Each tray of a serving robot rides on two of these arms, which reach back from a front column; the tray slides on from behind and must not slide off by itself. With z from the top of the tray's mat and y rearward from the axle, the arm lies against an upright that fills y = -129 to -105 and has 5.5 mm bolt holes at y = -120, z = -12 and 36, and 3.5 mm locating holes at z = -2 and 26. Just behind the upright the arm passes through a liner, sealed by a silicone sleeve that is pushed on over the tip and up to the upright; the sleeve's opening is 2.9 x 21.9 mm, centred at z = -15. The tray's underside rests at z = -4, its lower cover leaves room down to z = -29.5, and a catch under it, 2 mm thick and 2.2 high, sits at y = 150. One arm may carry 105 N centred at y = 52, drinks get spilt, and 12,000 are needed a year.

A flat blade on edge does this with no bend at all. It is laser cut from 3 mm S355 and zinc plated against spills. Behind the upright it is 22 mm deep, from z = -26 to -4, which fits inside the tray's cover. There the load gives 105 N x 159 mm = 16.7 N m on 3 x 22² / 6 = 242 mm³, or 69 MPa, and the arm sags only about a quarter of a millimetre at the load.

At the front an ear rises to z = 46, so that the bolts can stand 48 mm apart; they hold the moment with a pair of forces of about 380 N. Press nuts in the arm take the bolts, so they are tightened from one side. Two spring pins fix the arm's angle, so that both arms of a tray lie level.

A notch 3 mm wide and 2.5 deep at y = 150 receives the catch. The tip tapers and has a sloping top corner, which guides the tray on.

CAD program (CadQuery, mm):

```python
"""Tray arm. About the top of the mat, on x = 0. Bolted and pinned inside an upright, it runs back through the liner; a notch takes the tray's catch."""

import cadquery as cq

PRESS_NUT_HOLE = {4: 5.4, 5: 6.4}
SPRING_PIN = (3.5, 8)
THIN_WALL = 2.5
HEAVY = 3
UPRIGHT_Y = (-129, -105)
BOLT_Y = -120
TRAY_BOLT_ZS = (-12, 36)
TRAY_PIN_ZS = (-2, 26)
TRAY_ARM_Z = -26
MAT_T = 1.5
TRAY_ARM_END = 170
TRAY_FLOOR = -MAT_T - THIN_WALL
TRAY_CATCH_Y = 150
TRAY_CATCH = 2.2

front, ear = UPRIGHT_Y[0] + 0.5, TRAY_BOLT_ZS[1] + 10
arm = (
    cq.Workplane("YZ")
    .polyline([
        (front, TRAY_ARM_Z), (TRAY_ARM_END - 45, TRAY_ARM_Z), (TRAY_ARM_END, TRAY_FLOOR - 9), (TRAY_ARM_END, TRAY_FLOOR - 3), (TRAY_ARM_END - 9, TRAY_FLOOR),
        (UPRIGHT_Y[1] - 2, TRAY_FLOOR), (UPRIGHT_Y[1] - 4, ear), (front, ear),
    ])
    .close()
    .extrude(HEAVY)
    .edges(cq.selectors.NearestToPointSelector((HEAVY / 2, UPRIGHT_Y[1] - 2, TRAY_FLOOR)))
    .fillet(2)
)
arm = arm.cut(
    cq.Workplane("YZ").center(TRAY_CATCH_Y, TRAY_FLOOR).rect(3, 2 * TRAY_CATCH + 0.6).extrude(HEAVY)
)
for zs, d in ((TRAY_BOLT_ZS, PRESS_NUT_HOLE[5]), (TRAY_PIN_ZS, SPRING_PIN[0])):
    arm = arm.cut(
        cq.Workplane("YZ").pushPoints([(BOLT_Y, z) for z in zs]).circle(d / 2).extrude(HEAVY)
    )

result = arm
```
